- Carries a range sensor and a camera on the front of a turning mast.
- Datum: mast axis at the lower end of the head; z up, x across.
- Mast: tube Ø6 mm with a 1 mm wall, ends at z = 64.5 mm, with cross holes fore and aft at z = 5.5 and 59.5 mm for Ø2.2 mm screws that come from behind.
- A separate rear half closes on the mast from astern; its two Ø2 mm screws are at x = ±7, z = 41.5 mm. Its roof lies on the mast's end and reaches 12 mm ahead of the axis.
- Shield: a 2 mm sheet behind the rear half, held by the two Ø2.2 mm screws. It bends forward round the range sensor; the inside of each bend has a radius of 26 mm, centred at x = ±4.1 mm, 21 mm ahead of the axis.
- Range sensor: board 45 x 20 mm, centred at z = 41.5 mm, holes at (20.5, +8) and (-20.5, -8) mm from its middle.
- Camera: two holes 21 mm apart at z = 3 mm.
- The backs of both boards lie 12 mm ahead of the axis. Chips and plugs stand up to 2.7 mm out of them.
- The drive can twist the head with 0.18 N·m. Outdoors. Needed: 2 a year.

The boards may bear only round their screws, so they stand on four bosses of Ø4.4 mm, 3 mm long, which clears the 2.7 mm parts behind them. A spine 9.6 mm wide joins a 47 mm crossbar for the range sensor to a 27 mm bar for the camera.

The spine has half the seat for the mast. It ends 0.3 mm short of the axis, so the rear half can pull tight, and the seat is relieved at its bottom so that it bears on its flanks. If the grip slips, the two cross screws hold the angle: 0.18 N·m shared by two screws, each held by tube walls 5 mm apart, is 18 N at each wall. At the upper screw the spine is 3 mm thicker.

PETG takes self-tapping screws without splitting. The piece is printed solid on its flat back with the bosses up, so it needs no support.

The part in OpenSCAD (millimetres):

```openscad
// Head bracket.

$fn = 96;
eps = 0.01;

MAST_D = 6;
MAST_TOP = 334;
HEAD_Z = 269.5;
HEAD_FACE_Y = -12;
HEAD_W = 9.6;
// the boards stand on bosses, clear of their chips and plugs
HEAD_RELIEF = 3;
HEAD_BOSS_D = 4.4;
HEAD_SLIT = 0.6;
HEAD_SCREWS_Z = [275, 329];  // they hold the shield, and clock the head on the mast
PINCH_X = 7;
RANGER_Z = 311;
RANGER_W = 45;
RANGER_H = 20;
RANGER_HOLES = [[20.5, 8], [-20.5, -8]];
CAMERA_Z = 272.5;
CAMERA_W = 25;
CAMERA_PITCH = 21;

front = HEAD_FACE_Y + HEAD_RELIEF;
back = -HEAD_SLIT / 2;
height = MAST_TOP - HEAD_Z - 0.2;

bar = [
    [RANGER_W / 2 - 4, back],
    [-RANGER_W / 2 + 4, back],
    [-RANGER_W / 2 - 1, back - 5],
    [-RANGER_W / 2 - 1, front],
    [RANGER_W / 2 + 1, front],
    [RANGER_W / 2 + 1, back - 5],
];
bosses = [
    for (p = RANGER_HOLES) [p[0], RANGER_Z + p[1]],
    for (s = [1, -1]) [s * CAMERA_PITCH / 2, CAMERA_Z],
];

// A block across the boat, w wide, from y0 to y1.
module between(y0, y1, w, h) {
    translate([-w / 2, y0, 0]) cube([w, y1 - y0, h]);
}

// A rod along y at each [x, z] point, from the head's face to a depth behind it.
module rods(points, d, depth, over = 0) {
    for (p = points)
        translate([p[0], HEAD_FACE_Y + depth, p[1] - HEAD_Z])
            rotate([90, 0, 0])
                cylinder(d = d, h = depth + over);
}

// The seat on the mast in both halves of the head's clamp, relieved so that it bears on its flanks.
module mast_seat() {
    circle(d = MAST_D);
    square([2.6, MAST_D + 0.6], center = true);
}

difference() {
    union() {
        between(front, back, HEAD_W, height);
        translate([0, 0, RANGER_Z - HEAD_Z - RANGER_H / 2 - 1])
            linear_extrude(RANGER_H + 2) polygon(bar);
        between(front, back, CAMERA_W + 2, 2 * (CAMERA_Z - HEAD_Z));
        translate([0, 0, height - 10])
            between(HEAD_FACE_Y, back, HEAD_W, 10);
        rods(bosses, HEAD_BOSS_D, HEAD_RELIEF + eps);
    }
    translate([0, 0, -eps])
        linear_extrude(height + 2 * eps) mast_seat();

    rods(bosses, 1.5, 7, eps);
    rods([for (z = HEAD_SCREWS_Z) [0, z]], 1.8, -HEAD_FACE_Y, eps);
    rods([for (s = [1, -1]) [s * PINCH_X, RANGER_Z]], 1.6, -HEAD_FACE_Y, eps);
}
```
